- Fills the left flank of a four-wheeled robot between its tyres, so that branches and legs slide past instead of catching.
- Datum: middle plane, front axle line, ground.
- It sits on a flat plastic wall 329 mm out, at 180 mm behind the axle and 510 mm high. The wall runs inward by 1.8° toward the rear and by 1.5° downward.
- Tyres: 416 mm in diameter, outer faces 395 mm out, centres 208 mm high, at 0 and 920 mm. The front one steers 20° either way; both move up about 34 mm.
- Above: a cover's rim, 507 mm high at 205 mm behind the axle and 536 at 700.
- It carries only itself. Sun, rain, stones.
- 100 a year.

This is a shallow tray with its open side on the wall. I form it from 4 mm ASA sheet over a plug and trim the edge flat; ASA keeps its colour in sun, and one plug is enough for this number. The plug stretches the sheet to about 1.4 times its area, which leaves the 3 mm that is drawn on average, and less in the side walls.

The face bulges about 60 mm from the wall and stays within 390 mm of the middle, just inside the tyres, so the tyres still touch a gate post first.

The outline leans away from both wheels. Its corners keep about 290 mm or more from the tyres' centres, where the tyres need 208 plus steering and spring travel. The top edge follows the cover's rim, 5 mm below it.

The side walls lean in by about 7 mm or more over their depth, which lets the panel off its plug, and the shoulder is softly rounded so that the sheet doesn't thin there. The cut edge, drawn 3 mm wide and about 1.27 m round, is bonded to the wall; even at 2 mm that is ample for half a kilogram.

A 5 mm hole through the lower side wall at its lowest point, about 400 mm behind the axle and 8 mm from the cut edge, lets air and water out. Without it the glue would shut the panel's air in. From 20 to 60 °C in the sun that air would gain up to 14 kPa, which over 0.09 m² would pull on the bond with 1.2 kN if neither wall gave; water that leaks in couldn't get out either. The side wall falls toward the cut edge, so a puddle less than 1 mm deep stays there below the hole.

The model, in FreeCAD:

```python
"""Left side panel, in the frame of its seat: the origin is the brief's point on the wall, 0.18 mm further out for the glue; x runs rearward along the wall, y up and z outward."""

import math
import FreeCAD as App
import Part
from FreeCAD import Vector

WALL = 3
BOND = 0.18
OVAL_Y = 421
OVAL_Z = 520
RAKE = 3.3
FLANK_X, FLANK_Y, FLANK_DRAFT, FLANK_YAW = 329, 180, 1.5, 1.8
VENT_D, VENT_FROM = 5, (220, -215, 8)  # drilled upward from just under the lower side wall's lowest point
X = Vector(1, 0, 0)


def sin(degrees):
    return math.sin(math.radians(degrees))


def cos(degrees):
    return math.cos(math.radians(degrees))


def tan(degrees):
    return math.tan(math.radians(degrees))


def plane_at(origin, x_dir, z_dir):
    return App.Placement(origin, App.Rotation(x_dir, z_dir.cross(x_dir), z_dir, "ZXY"))


def on(plane, x=None, y=None, z=None):
    """The point of a plane that has the two given coordinates."""
    given, normal = (x, y, z), plane.Rotation.multVec(Vector(0, 0, 1))
    rest = plane.Base.dot(normal) - sum(g * n for g, n in zip(given, normal) if g is not None)
    return Vector(*[rest / n if g is None else g for g, n in zip(given, normal)])


RIM = plane_at(Vector(0, OVAL_Y, OVAL_Z), X, Vector(0, -sin(RAKE), cos(RAKE)))
FLANK = plane_at(Vector(FLANK_X, FLANK_Y, 510), Vector(-tan(FLANK_YAW), 1, 0), Vector(1, tan(FLANK_YAW), -tan(FLANK_DRAFT)))
SIDE_SEAT = FLANK * App.Placement(Vector(0, 0, BOND), App.Rotation())


def tightened(points, crisp):
    """Two more points beside each corner that crisp names, so that it is rounded over that length only."""
    out = []
    for k, p in enumerate(points):
        if k in crisp:
            before, after = [p + (q - p) * min(2 * crisp[k] / (q - p).Length, 0.45) for q in (points[k - 1], points[(k + 1) % len(points)])]
            out += [before, p, after]
        else:
            out.append(p)
    return out


def net(rings, frame, rows):
    """The rings in the cover's own frame. rows: the crisp corners and their radii."""
    to_local = frame.inverse()
    rings = [[to_local.multVec(p) for p in points] for points in rings]
    return [list(points) for points in zip(*[tightened(line, rows) for line in zip(*rings)])]


def inset(rings, depth):
    """The net that lies depth further in, with its rim on z = 0."""
    count = len(rings[0])
    normals = [[(b[(j + 1) % count] - a[j]).cross(b[j] - a[(j + 1) % count]).normalize() for j in range(count)] for a, b in zip(rings, rings[1:])]
    inward = -depth if normals[-1][0].z * rings[-1][0].z > 0 else depth
    steps = {}
    for i in range(len(rings)):
        for j in range(count):
            round_it = [row[k] for row in normals[max(i - 1, 0) : i + 1] for k in (j - 1, j)]
            step = sum(round_it, Vector()).normalize() * inward
            for _ in range(4):
                step = step + sum([n * (inward - n.dot(step)) for n in round_it], Vector()) / len(round_it)
            steps[i, j] = step
    out = [[p + steps[i, j] for j, p in enumerate(points)] for i, points in enumerate(rings)]
    for i, j in steps:  # a corner's radius shrinks with the depth
        for beside in ([(i, (j - 1) % count), (i, (j + 1) % count)], [(i - 1, j), (i + 1, j)]):
            if all(key in steps for key in beside):
                before, after = [(rings[a][b] - rings[i][j]).normalize() for a, b in beside]
                if before.dot(after) < -0.999999:
                    out[i][j] = out[i][j] - after * (sum((steps[key] - steps[i, j]).dot(after) for key in beside) * 0.9)
    for i in range(1, len(rings) - 1):  # the wall keeps its thickness in the corners
        for j in range(count):
            point, normal = patch_middle(rings, i, j)
            below, _ = patch_middle(out, i, j)
            excess = (below - point).dot(normal) - inward
            if abs(excess) > 0.1:
                out[i][j] = out[i][j] - normal * excess
    out[0] = [p + (q - p) * (p.z / (p.z - q.z)) for p, q in zip(*out[:2])]
    return out


def patch_middle(rings, i, j):
    """Point and normal of the surface over a point of its net."""
    rows = [[points[(j + k) % len(points)] for k in (-1, 0, 1)] for points in rings[i - 1 : i + 2]]
    down, across = [[(a + b * 6 + c) / 8 for a, b, c in lines] for lines in (rows, zip(*rows))]
    return (down[0] + down[1] * 6 + down[2]) / 8, (down[2] - down[0]).cross(across[0] - across[2]).normalize()


def bezier_edge(poles):
    curve = Part.BezierCurve()
    curve.setPoles(list(poles))
    return curve.toShape()


def bezier_face(poles):
    patch = Part.BezierSurface()
    patch.increase(2, 2)
    for u, row in enumerate(poles, 1):
        for v, pole in enumerate(row, 1):
            patch.setPole(u, v, pole)
    return patch.toShape()


def surface(rings):
    """The faces over a net with its cap, and their rim."""
    count, last = len(rings[0]), len(rings) - 2
    arcs = [[((row[j - 1] + row[j]) / 2, row[j], (row[j] + row[(j + 1) % count]) / 2) for j in range(count)] for row in rings]
    faces = []
    for i in range(1, last + 1):
        for before, here, after in zip(*arcs[i - 1 : i + 2]):
            start = before if i == 1 else [(p + q) / 2 for p, q in zip(before, here)]
            end = after if i == last else [(p + q) / 2 for p, q in zip(here, after)]
            faces.append(bezier_face([start, here, end]))
    rim, cap = [Part.Wire([bezier_edge(arc) for arc in arcs[k]]) for k in (0, -1)]
    return faces + [Part.Face(cap)], rim


def closed(faces):
    shell = Part.Shell(faces)
    if shell.Volume < 0:
        shell.reverse()
    return Part.Solid(shell)


def skin(rings, wall=WALL):
    """A cover of one wall, whose outside is the net's surface."""
    outer, rim = surface(rings)
    inner, hole = surface(inset(rings, wall))
    return closed(outer + inner + [Part.makeFace([rim, hole], "Part::FaceMakerBullseye")])


def side_panel_net():
    def bulge(y, z):
        return Vector(386 - 44 * ((y - 450) / 280) ** 2 - (y - 450) * tan(FLANK_YAW) - 0.13 * (495 - z), y, z)

    edge = [(196, 462), (250, 392), (322, 303), (400, 299), (490, 305), (575, 317), (655, 335), (690, 415), (722, 496)]
    edge += [(y, on(RIM, 0, y).z - 5) for y in (700, 610, 520, 430, 340, 260, 205)]
    middle = Vector(450, 425, 0)
    brow = [Vector(y, z - 14 * (k > 8), 0) for k, (y, z) in enumerate(edge)]
    brow = [p + (middle - p).normalize() * 7 for p in brow]
    flat = plane_at(bulge(middle.x, middle.y), Vector(-tan(FLANK_YAW), 1, 0), Vector(1, tan(FLANK_YAW), -0.13))
    rings = [[on(SIDE_SEAT, y=y, z=z) for y, z in edge]]
    for f in (1, 0.6, 0.3):
        points = [middle + (p - middle) * f for p in brow]
        rings.append([bulge(q.x, q.y) for q in points])
    for f in (0.1, 0.04):
        points = [middle + (p - middle) * f for p in brow]
        rings.append([on(flat, y=q.x, z=q.y) for q in points])
    return net(rings, SIDE_SEAT, {1: 9})


panel = skin(side_panel_net())
vent = Part.makeCylinder(VENT_D / 2, 15, Vector(*VENT_FROM), Vector(0, 1, 0))  # lets air and water out

result = panel.cut(vent)
Part.show(result)
```
